- A dark inset that forms one eye of a robot's white, ball-shaped head.
- It fills a slit in a panel 3 mm thick. The panel's outside has a radius of 318 mm, its inside 315.
- The slit is 35.5 mm long. It tapers from 9.5 mm at the bottom to 6.1 at the top, with small corner radii.
- It goes in from inside the head, before the ball is closed, and must not be pushed out or in by a customer's finger.
- No light passes through it, and no gap may show the inside.
- 50 a year; indoor use, wiped with a damp cloth.

A plug alone could be pushed through the slit, and would show a line of light round its edge. The eye is therefore a plug on a flange.

The plug is 35 mm long and tapers from 9 to 5.6 mm, which leaves 0.25 mm all round for paint. Its face is curved like the ball but lies 0.3 mm deeper, so that a small error in bonding never makes it stand proud.

Behind the panel the flange reaches 4 mm beyond the plug on every side. It is 2 mm thick, and its front has the panel's inner radius of 315 mm. It thus lies flat for the adhesive, covers the gap, and stops the eye from coming out forward. Against a push from outside, the adhesive on the flange holds it.

For 50 small pieces a year with three curved faces, sintering in PA12 needs no tool. The eye is painted black before it is bonded in. The flange's front is masked from 1 mm outside the plug, and the panel's inside is left bare there, so that the adhesive does not hang on paint.

The part in CadQuery (millimetres):

```python
"""Right eye. The origin is the ball's centre; z points out of the ball through the eye, and y to the eye's narrow top."""

import cadquery as cq

BALL_R = 318
SHELL = 3
EYES = {"left": ((-38, 12.7), 58), "right": ((46, 15), 35)}  # middle of each eye, in degrees to the right and up, and length of its plug

INSIDE = BALL_R - SHELL


def ball(radius):
    """A ball with its poles on y, clear of the eye."""
    return cq.Workplane("XZ").sphere(radius)


def slit(length, grow=0):
    bottom, top = 4.5 + grow, 2.8 + grow
    y = length / 2 + grow
    return (
        cq.Sketch()
        .polygon([(bottom, -y), (top, y), (-top, y), (-bottom, -y), (bottom, -y)])
        .vertices()
        .fillet(1.5)
    )


length = EYES["right"][1]

inset = cq.Workplane("XY")
for outer, grow in ((INSIDE, 4), (BALL_R - 0.3, 0)):
    plug = cq.Workplane("XY").placeSketch(slit(length, grow)).extrude(BALL_R + 5)
    inset = inset.add(plug.intersect(ball(outer)))

result = inset.combine().cut(ball(INSIDE - 2))
```
